This part joins a bought gripper and a sensor bracket to a robot's Ø60 mm tool adapter. From the tool's axis, the adapter takes four M6 screws on a 50 mm circle at 45° to the x axis, put in from below. The gripper's flat top, 40 mm wide and reaching from x = −42.5 to 61.5, lies directly underneath and takes four M4 screws from above at x = ±39, y = ±13. The bracket's foot lies on top and is held by two M4 screws from above at (36.5, −34.5) and (44.5, −34.5); its blade hangs down at x = 24 to 26.5, from y = −28 outward. The load is 3 kg, up to 110 mm below and in any direction. It is used indoors and wiped clean, 3,000 a year.

All three neighbours are flat, so a flat plate will do: 5 mm 6061-T6, laser cut, with the holes drilled in a jig.

With the load sideways along x, 29.4 N × 110 mm is 3.2 Nm, or 41 N on each pair of gripper screws 78 mm apart. They stand 21 mm outside the M6 screws, where the countersinks leave 27 of the plate's 54 mm width, so it sees 41 × 21/(27 × 5²/6) = 7.7 MPa. Along y the load is harder on it: there the screws stand only 26 mm apart, so each pair takes 124 N, or 62 N a screw. Even if each screw bends only its own half of the 27 mm, that is 62 × 21/(13.5 × 5²/6) = 23 MPa, which is still little for this alloy.

The M6 heads are countersunk from below, so the gripper lies flat. They reach y = 24.4, past the gripper's 20 mm half width, so the plate bulges to ±27 in the middle and tapers to 40 mm at its ends.

A tongue reaches out to y = −41 for the bracket. It starts at x = 29, which leaves 2.5 mm beside the hanging blade. Its two M4 holes are tapped in the plate, so the bracket is screwed on from above without nuts.

The part in CadQuery (millimetres):

```python
"""Gripper plate."""

import cadquery as cq

CLEARANCE = {2.5: 2.9, 3: 3.4, 4: 4.5, 6: 6.6}
TOOL_BOLT_R = 25
TOOL_PLATE_T = 5
TOOL_PLATE_L = 92
GRIPPER_W = 40
GRIPPER_SCREWS = [(x, y) for x in (-39, 39) for y in (-13, 13)]
ARM_X = 26.5
ARM_ROOT = -28
ARM_BEND_R = 2.5
ARM_SCREWS = [(36.5, -34.5), (44.5, -34.5)]
TONGUE_Y = -41
ARM_TOE = ARM_SCREWS[-1][0] + 5


def gripper_plate_outline():
    x, y, tongue = TOOL_PLATE_L / 2, GRIPPER_W / 2, ARM_X + ARM_BEND_R
    return [(-x, -y, 4), (-24, -27, 6), (tongue, -27, 2), (tongue, TONGUE_Y, 2), (ARM_TOE, TONGUE_Y, 3),
            (ARM_TOE, ARM_ROOT, 4), (x, -y, 4), (x, y, 4), (24, 27, 6), (-24, 27, 6), (-x, y, 4)]


corners = gripper_plate_outline()
part = cq.Workplane("XY").polyline([(x, y) for x, y, _ in corners]).close().extrude(TOOL_PLATE_T)
for x, y, size in corners:
    part = part.edges(cq.selectors.NearestToPointSelector((x, y, TOOL_PLATE_T / 2))).fillet(size)

part = (
    part.faces("<Z").workplane(origin=(0, 0, 0))
    .polarArray(TOOL_BOLT_R, 45, 360, 4)
    .cskHole(CLEARANCE[6], 2 * 1.12 * 6, 90)
)
part = part.faces(">Z").workplane(origin=(0, 0, 0)).pushPoints(GRIPPER_SCREWS).hole(CLEARANCE[4])
part = part.faces(">Z").workplane(origin=(0, 0, 0)).pushPoints(ARM_SCREWS).hole(2 * 2)

result = part
```
